- Foot of a swivelling arm that carries the supply cable of a demolition machine; it turns on a fixed mast.
- Datum: the mast's shoulder on its axis; angles from the arm's direction.
- The mast's spigot is 49.8 mm in diameter and 34 mm high, above a shoulder 70 mm across.
- In the spigot is a slot 10.5 mm high, centred 17.5 mm up, reaching 53 degrees each side of its middle. An M10 screw in line with the arm must run in it, to hold the arm down and stop it 35 degrees each way.
- Two upright plates, 5 mm thick and 50 mm apart, stand on top. Each is 60 mm long, centred on the axis.
- A knob with an M8 stud must lock the arm by hand, on the plain part of the spigot. The joint is greased.
- Load: 500 N downward, 350 mm out.
- Rain and dust. 150 a year.

A ring that turns on a spigot is lathe work: bar of S235, which also welds well to the two plates. The outside follows from those plates. Their outer corners lie 42.4 mm from the axis, so I make it 89 mm in diameter. With the 1 mm chamfer the flat top reaches 43.5 mm, and the feet's outer corners stand on it. The bore's chamfer reaches 26 mm, so the middle 14 mm of each foot's inner edge overhangs it by up to 1 mm; no weld goes there.

The bore is 50 mm, which gives 0.2 mm of play on the spigot. It is 35 mm high, so it stands 1 mm over the spigot and the plates never rub. The cable's pull tips it with 500 N x 0.35 m = 175 Nm, or about 8 kN toward each end of the bore. That is about 20 MPa at its edges, low enough for greased steel turned by hand.

The wall of 19.5 mm gives the threads a good length. M10 for the stop screw is at half height. M8 for the knob is 110 degrees round, at 24 mm, and stays clear of the slot over the whole swing. The M6 grease nipple lies between them, 55 degrees round and at half height. Over half the swing it opens into the slot, so it is greased with the arm swung fully to the nipple's side, where it faces the plain spigot.

The part in OpenSCAD (millimetres):

```openscad
// Mast collar.

$fn = 192;

LEAD_IN = 1;
COLLAR_H = 35;
COLLAR_D = 89;
COLLAR_BORE = 50;
// on the collar, from the arm
KNOB_ANGLE = -110;
KNOB_Z = 24;
COLLAR_NIPPLE_ANGLE = -55;
eps = 0.01;

// Bore along z with a lead-in chamfer at both ends.
module pin_bore(d, start, end) {
    rotate_extrude()
        polygon([
            [0, start - eps],
            [d / 2 + LEAD_IN + eps, start - eps],
            [d / 2, start + LEAD_IN],
            [d / 2, end - LEAD_IN],
            [d / 2 + LEAD_IN + eps, end + eps],
            [0, end + eps]
        ]);
}

module chamfered_bar(d, start, end) {
    rotate_extrude()
        polygon([
            [0, start],
            [d / 2 - 1, start],
            [d / 2, start + 1],
            [d / 2, end - 1],
            [d / 2 - 1, end],
            [0, end]
        ]);
}

// Radial hole from the axis outwards.
module radial_hole(d, angle, z) {
    rotate([0, 0, angle])
        translate([0, 0, z])
            rotate([0, 90, 0])
                cylinder(d = d, h = COLLAR_D, $fn = 96);
}

difference() {
    chamfered_bar(COLLAR_D, 0, COLLAR_H);
    pin_bore(COLLAR_BORE, 0, COLLAR_H);
    radial_hole(10, 0, COLLAR_H / 2);                   // stop screw
    radial_hole(8, KNOB_ANGLE, KNOB_Z);                 // clamping knob
    radial_hole(6, COLLAR_NIPPLE_ANGLE, COLLAR_H / 2);  // grease nipple
}
```
